Please design the piston that compresses three nested springs in a robot arm's balancer. Datum: the face on which the springs bear.

The springs measure 166, 117 and 78 mm outside, with wire of 22, 17 and 12. They push with up to 14.4, 10.1 and 5.8 kN. A drawbar pulls the piston through the middle of the springs. Its M24 x 2 stud is 36 long, and its shoulder must seat 181 ahead of the datum.

Four hexagon bars, 16 across flats, run past the piston at ±65 and ±69 mm from its centre. The drawbar is torqued in after the cage is closed, when no tool can hold the piston. Behind the datum 14.5 mm is free. In the 69 direction the arm leaves 171 mm, in the other 200. A guide bush of 40 bore ends 315.5 ahead of the datum at rest, and the stroke is 116, or 128 at most in a run-away. It runs dry and enclosed. One per robot, 100 a year.

The load is a pull of up to 30 kN along one axis, so this is a turned part: a plate with a long tube, in C45.

The plate is 14 thick. Taken as plain strips held at the tube's root, the three spring forces bend it to about 180 MPa, which C45 carries. It is 188 across, so that it reaches the bars, and two flats bring it down to 166 where the arm is narrow.

Four notches of radius 10.5 straddle the hexagon bars with at least 1.2 mm of play. They stop the piston turning while the drawbar is torqued.

The tube starts at 52 diameter, which centres the inner spring's bore of 54, and tapers to 44. It ends 181 ahead of the spring face with an M24 x 2 thread 40 deep, so the stud cannot bottom. Round the thread the stress is 30,000 / 1,068 mm² = 28 MPa. At the longest stroke the tube's end stays 6 to 7 mm clear of the bush.

The part in CadQuery (millimetres):

```python
"""Spring piston. Its notches straddle the tie bars, which hold it while the drawbar is torqued.
z = 0 is the back of the plate; the datum, on which the springs bear, lies at z = 14, and the tube runs on toward +z."""

import cadquery as cq

FINE_PITCH = 2
TIE_POINTS = [(65, 69), (-65, 69), (-65, -69), (65, -69)]
PISTON_THICK = 14
PISTON_R = 94
PISTON_LENGTH = 195
SPRING_PILOT_R = 26
SPRINGS = {"Outer": (22, 166, 7.5, 375), "Middle": (17, 117, 10.5, 365), "Inner": (12, 78, 15.5, 363)}  # wire, outside diameter, active coils, free length

STUD_THREAD, STUD_DEPTH = 24, 40
PISTON_OUTSIDE = [(PISTON_R, 0), (PISTON_R, PISTON_THICK), (SPRING_PILOT_R, PISTON_THICK), (SPRING_PILOT_R, 40), (22, 60), (22, PISTON_LENGTH)]
PISTON_FLATS, PISTON_NOTCH_R = SPRINGS["Outer"][1], 10.5

core = (STUD_THREAD - FINE_PITCH) / 2
piston = (
    cq.Workplane("XZ")
    .polyline([*PISTON_OUTSIDE, (STUD_THREAD / 2, PISTON_LENGTH), (STUD_THREAD / 2, PISTON_LENGTH - STUD_DEPTH), (core, PISTON_LENGTH - STUD_DEPTH), (core, 0)])
    .close()
    .revolve(360, (0, 0), (0, 1))
)

# Two flats, square to y
flats = (
    cq.Workplane("XY")
    .pushPoints([(0, PISTON_FLATS), (0, -PISTON_FLATS)])
    .rect(2 * PISTON_FLATS, PISTON_FLATS)
    .extrude(PISTON_THICK)
)
notches = cq.Workplane("XY").pushPoints(TIE_POINTS).circle(PISTON_NOTCH_R).extrude(PISTON_THICK)

result = piston.cut(flats).cut(notches)
```
